- Function: carry the weight on a rear stacking socket of a battery box down to the foot below it, and prop the rear end of the cell bay.
- Coordinates in mm: x outward from the middle, y back from the front, z up from the underside.
- Above: a flat cap, underside at z 237.5. The socket's ring on it is 34 across, centred at x 197, y 712.
- Below: a foot plate, top at z 9.5.
- Room: side wall at x 218.5, rear wall at y 733.5, cell bay ahead of y 683.
- Stay: a plate 5 thick at x 184, z 22 to 174, meets the post's front. A swelling row pushes with 12 kN, and the stay takes 42 of its 174 width, about 3 kN.
- Weight: 2,400 N of boxes above; two diagonal sockets may carry it all, 1,200 N each.
- Two per box, 6,000 a year.

Weight alone would need very little steel. The sideways push of the stay decides the section, and a closed tube resists both. I take S235 square tube, 40 x 40 x 1.5 mm, sawn to 228 mm to fill the height between foot plate and cap.

At 1,200 N its 225 mm² see 5 MPa. For the stay I take 3 kN as a point load at z 98, with the tube held only at its ends: 3,000 x 88.5 x 139.5 / 228 = 162 N m. On about 2,800 mm³ that is 58 MPa, and the real load is spread over 152 mm.

The tube stands in the corner against both walls and is welded to them. At 40 mm wide its walls surround the 34 mm ring, so they hold up the cap on all sides of it. Its inner side then lies at x 178.5 to 180, so the stay lands 1.5 mm beside that wall and pushes mainly into it, not into the middle of a thin face. The post is coated with the case.

The model, in FreeCAD:

```python
"""Corner post. Square tube from a rear foot up to its socket.

The origin is the middle of its lower end, which stands at x 198.5, y 713.5, z 9.5 in the box."""

import FreeCAD as App
import Part
from FreeCAD import Vector

THIN = 1.5
THICK = 2.5
POST_T = 8  # thickness of the foot plate under the tube
HEIGHT = 250
SOCKET_DEPTH = 10
SEAT_Z = HEIGHT - SOCKET_DEPTH
TUBE_W, TUBE_R, TUBE_L = 40, 3, SEAT_Z - THICK - POST_T - THIN  # posts under the rear sockets


def rounded_bar(width, radius, length):
    bar = Part.makeBox(width, width, length, Vector(-width / 2, -width / 2, 0))
    corners = [e for e in bar.Edges if e.BoundBox.ZLength > length / 2]
    return bar.makeFillet(radius, corners)


outer = rounded_bar(TUBE_W, TUBE_R, TUBE_L)
inner = rounded_bar(TUBE_W - 2 * THIN, TUBE_R - THIN, TUBE_L)
post = outer.cut(inner)

result = post
Part.show(result)
```
